- Closes the pivot seats of a small latch rocker from below and presses the rocker back to its latched position.
- Datum: x back from the module's face, z up from its lowest face (mm). Nothing may stand below z = 0 at rest.
- Rocker: its two pivot stubs rest on this piece at z = 0.5, x = 11, from 2.2 to 3.2 each side of the middle, and press down with up to about 20 N.
- Return push: upwards at x = 2.3, where the rocker's underside is at z = 0.3 when latched and 0.97 lower when released. At least 1 N is wanted when released.
- Body: a recess 12.0 wide from x = 9.3 to 13.6, its roof at z = 0.5, with threaded fixing for two M1.4 screws at x = 11, 9.0 apart; heads 2.4 wide and 0.3 high. The rocker lies in a channel 4.6 wide, open underneath, which runs from the recess forward through the module's face.
- Volume: 300,000 a year.

One stamping can do both jobs: a flat plate under the stubs, and a leaf cut from its middle. The screw heads need 0.3 of the 0.5 recess, so the strip is 0.2 thick. I choose 301 spring steel from a progressive die.

The plate is 11.6 x 3.9. The stubs rest on it right beside the screws, so the thin strip hardly bends there.

The leaf is 3.2 wide and starts behind the stubs, at x = 12.2, which gives it a length of 9.9. Its stiffness is 3 x 190,000 x 0.00213 / 9.9³ = 1.25 N/mm. Two shallow bends, 6 degrees down and 6.5 back up, set the tip 0.2 lower, where it just touches the latched rocker. Released, it is bent 0.97 and pushes with 1.2 N, at 1.2 x 9.9 / 0.0213 = about 560 MPa. That needs hard strip, so the bends have a radius of 6.

The model, in OpenSCAD:

```openscad
// Latch spring plate. x is as in the brief; z = 0 is the flat plate's underside, which is at z = 0.3 in the brief.

$fn = 96;

GAP = 0.05;
ROCKER_X = 11;
PLATE_T = 0.2;
PLATE_W = 11.6;
PLATE_FRONT = 9.5;
PLATE_REAR = 13.4;
PLATE_R = 0.8;
LEAF_W = 3.2;
LEAF_SLIT = 0.6;
LEAF_ROOT = 12.2;
LEAF_PATH = [[LEAF_SLIT, -6, 6], [1.8, 6.5, 6], [6.2, 0, 0]];  // straight, then a bend's angle and inside radius
PLATE_SCREW_Y = 4.5;
PLATE_SCREW_D = 1.4;

BEND_STEPS = 8;  // facets per bend
EPS = 0.01;

// The middle line's points after its start, each with its heading
function stations(start, heading, path, t, i = 0) =
    i == len(path) ? [] :
    let (
        angle = path[i][1],
        r = sign(angle) * (path[i][2] + t / 2),
        end = start + path[i][0] * [cos(heading), sin(heading)],
        centre = end + r * [-sin(heading), cos(heading)],
        bend = [
            for (k = [0 : angle == 0 ? 0 : BEND_STEPS])
                let (h = heading + angle * k / BEND_STEPS)
                [centre + r * [sin(h), -cos(h)], h]
        ],
        last = bend[len(bend) - 1]
    )
    concat(bend, stations(last[0], last[1], path, t, i + 1));

// The section of a bent strip, from its middle line: each step is a straight, a bend's angle and its inside radius.
// It begins EPS behind the start, to fuse with what carries it.
module strip(start, heading, path, t) {
    root = start - EPS * [cos(heading), sin(heading)];
    line = concat([[root, heading]], stations(start, heading, path, t));
    left = [for (s = line) s[0] + t / 2 * [-sin(s[1]), cos(s[1])]];
    right = [for (s = line) s[0] - t / 2 * [-sin(s[1]), cos(s[1])]];
    polygon(concat(left, [for (i = [len(right) - 1 : -1 : 0]) right[i]]));
}

module rounded_rect(size, r) {
    offset(r = r) offset(delta = -r) square(size, center = true);
}

// Carries the rocker's stubs right beside its screws, and its leaf presses the toe up
module plate() {
    translate([(PLATE_FRONT + PLATE_REAR) / 2, 0])
        rounded_rect([PLATE_REAR - PLATE_FRONT, PLATE_W], PLATE_R);
}

module slit() {
    translate([LEAF_ROOT / 2, 0])
        rounded_rect([LEAF_ROOT, LEAF_W + 2 * LEAF_SLIT], LEAF_SLIT / 2);
}

module screws() {
    for (y = [-PLATE_SCREW_Y, PLATE_SCREW_Y])
        translate([ROCKER_X, y])
            circle(r = PLATE_SCREW_D / 2 + GAP);
}

module leaf() {
    leaf_path = [for (step = LEAF_PATH) [step[0], -step[1], step[2]]];
    rotate([90, 0, 0])
        linear_extrude(LEAF_W, center = true)
            strip([LEAF_ROOT, PLATE_T / 2], 180, leaf_path, PLATE_T);
}

union() {
    linear_extrude(PLATE_T)
        difference() {
            plate();
            slit();
            screws();
        }
    leaf();
}
```
